This part seats a utility's barrel lock in a meter socket's steel cover and holds a sealing cap over the keyhole. Depths run inward from its outer rim.

- Cover: 22.2 mm hole, sheet 1.2 to 2.0 mm; its outer face at most 15.5 mm deep. Reach beyond that face: 18 mm at most.
- Locknut, fitted from inside: 1/2-14 straight pipe thread, minor diameter 19.3 mm.
- Lock: shank 10.2 mm, head up to 14.4 x 9 mm, lying below the cap.
- Cap: 17.8 mm shoulder on the rim; skirt 16.2 mm across, 12 mm long. Two opposite beads, 17.4 mm over crests 9.05 to 10.95 mm deep, with 30 degree upper flanks, press in 0.35 mm each and spring out behind a catch.
- Seal: 1.0 x 7 mm hasp, straight across through cap windows 3.0 to 4.4 mm deep.
- Prying: 2,000 N between cover and lock head.
- Outdoors; exposed faces resist files.
- 50,000 a year.

The cover pushes out and the lock head pulls in, so the part is a flanged sleeve with an internal shoulder. I turn it from 10SPb20 bar, the case-hardening relative of 11SMnPb30, then case-harden it against files and zinc plate it.

The 20.8 mm thread clears the hole by 0.7 mm a side. A 15 mm pocket for the lock head leaves 1.75 mm under the thread's root: 92 mm², or 22 MPa at a straight 2,000 N. The seat is 21.5 mm deep: 12 mm of skirt, 9 mm of head and 0.5 mm of clearance. The bore is 11.5 mm.

The 25.4 mm flange overlaps the hole, and its 0.5 mm root radius centres it. The 0.7 mm collar stays within the thinnest sheet, so the nut can clamp.

The mouth is 16.7 mm, which presses each bead in 0.35 mm. The 17.7 mm catch groove lies in the thicker cone and flange, as the head's wall is only 0.95 mm. Two 1.8 mm sawn slots pass the hasp.

The part in CadQuery (millimetres):

```python
"""Body. Z runs up from the end of the nose; the outer rim, where the brief's depths start, is at BODY_L."""

from math import radians, tan
import cadquery as cq

PITCH, THREAD_ANGLE, ROOT_FLAT = 25.4 / 14, 60, 0.25
THREAD_D, ROOT_D = 20.8, 18.5
GROOVE_Z = 2.6
BODY_TURNS = 7
BODY_L = 28.7
NOSE_D, NOSE_L = 18.4, 3.9
COLLAR_H = 0.7  # unthreaded; the radius at its root centres the seated flange in the knockout
RELIEF_W = 2  # a shallow vee, whose far side leads the cover up onto the collar
FLANGE_D, FLANGE_Z, RIM_H = 25.4, 15.8, 1.4
HEAD_D, HEAD_L = 18.6, 8.1
BORE_D, BORE_CHAMFER = 11.5, 0.3
MOUTH_D = 16.7  # takes the cap
CATCH_D, CATCH_DEPTH, CATCH_W, CATCH_ANGLE = 17.7, 8.5, 3.3, 30  # groove for the cap's beads, inside the thick cone
POCKET_D, POCKET_DEPTH = 15, 21.5  # for a barrel lock with a shank of 10.2 and a head up to 14.4 x 9
SLOT_W, SLOT_Z, SLOT_FLOOR = 1.8, 24.7, 7.3  # for the hasp of a meter seal
EDGE, CORNER_R = 0.2, 0.5
THREAD_CHAMFER = (THREAD_D - NOSE_D) / 2
COLLAR_Z = FLANGE_Z - COLLAR_H
RELIEF_Z = COLLAR_Z - RELIEF_W / 2  # the thread ends here
CONE_Z = BODY_L - HEAD_L
CATCH_Z = BODY_L - CATCH_DEPTH
CATCH_RAMP = (CATCH_D - MOUTH_D) / 2 / tan(radians(CATCH_ANGLE))
POCKET_Z = CATCH_Z - CATCH_W - (CATCH_D - POCKET_D) / 2
SEAT_Z = BODY_L - POCKET_DEPTH


def thread_turn(root_d, mouth_d):
    """One turn of the right-hand groove."""
    mouth = ROOT_FLAT + abs(mouth_d - root_d) * tan(radians(THREAD_ANGLE / 2))
    return (
        cq.Workplane("XZ")
        .polyline([(root_d / 2, -ROOT_FLAT / 2), (mouth_d / 2, -mouth / 2), (mouth_d / 2, mouth / 2), (root_d / 2, ROOT_FLAT / 2)])
        .close()
        .sweep(cq.Wire.makeHelix(PITCH, PITCH, root_d / 2), isFrenet=True)
    )


def rims(part, *places):
    """The round edges at these (diameter, height) places."""
    return part.edges("%CIRCLE").filter(
        lambda e: any(abs(2 * e.radius() - d) + abs(e.Center().z - z) < 0.01 for d, z in places)
    )


groove = thread_turn(ROOT_D, THREAD_D + 0.1)

# Nose, thread blank, relief, collar, flange, cone and head
body = (
    cq.Workplane("XZ")
    .polyline([
        (0, 0), (NOSE_D / 2, 0), (NOSE_D / 2, NOSE_L), (THREAD_D / 2, NOSE_L + THREAD_CHAMFER),
        (THREAD_D / 2, COLLAR_Z - RELIEF_W), ((THREAD_D - RELIEF_W) / 2, RELIEF_Z), (THREAD_D / 2, COLLAR_Z),
        (THREAD_D / 2, FLANGE_Z), (FLANGE_D / 2, FLANGE_Z), (FLANGE_D / 2, FLANGE_Z + RIM_H),
        (HEAD_D / 2, CONE_Z), (HEAD_D / 2, BODY_L), (0, BODY_L),
    ])
    .close()
    .revolve(360, (0, 0, 0), (0, 1, 0))
)

# Bore and mouth
bore = (
    cq.Workplane("XZ")
    .polyline([
        (0, 0), (BORE_D / 2, 0), (BORE_D / 2, SEAT_Z), (POCKET_D / 2, SEAT_Z), (POCKET_D / 2, POCKET_Z),
        (CATCH_D / 2, CATCH_Z - CATCH_W), (CATCH_D / 2, CATCH_Z - CATCH_RAMP), (MOUTH_D / 2, CATCH_Z),
        (MOUTH_D / 2, BODY_L), (0, BODY_L),
    ])
    .close()
    .revolve(360, (0, 0, 0), (0, 1, 0))
)
body = body.cut(bore)
body = rims(body, (NOSE_D, 0), (FLANGE_D, FLANGE_Z), (HEAD_D, BODY_L), (MOUTH_D, BODY_L)).chamfer(EDGE)
body = rims(body, (BORE_D, 0), (BORE_D, SEAT_Z)).chamfer(BORE_CHAMFER)
body = rims(
    body, (THREAD_D - RELIEF_W, RELIEF_Z), (THREAD_D, FLANGE_Z), (HEAD_D, CONE_Z), (POCKET_D, SEAT_Z)
).fillet(CORNER_R)

# Thread, turn by turn from its end in the relief
for k in range(1, BODY_TURNS + 1):
    place = cq.Location((0, 0, RELIEF_Z - k * PITCH), (0, 0, (RELIEF_Z - GROOVE_Z) / PITCH * 360))
    body = body.cut(cq.Workplane(obj=groove.val().moved(place)))

# Two sawn seal slots
slots = (
    cq.Workplane("XY", origin=(0, 0, SLOT_Z))
    .rarray(HEAD_D, 2 * SLOT_FLOOR + HEAD_D, 1, 2)
    .rect(HEAD_D, HEAD_D)
    .extrude(SLOT_W / 2, both=True)
)
result = body.cut(slots)
```
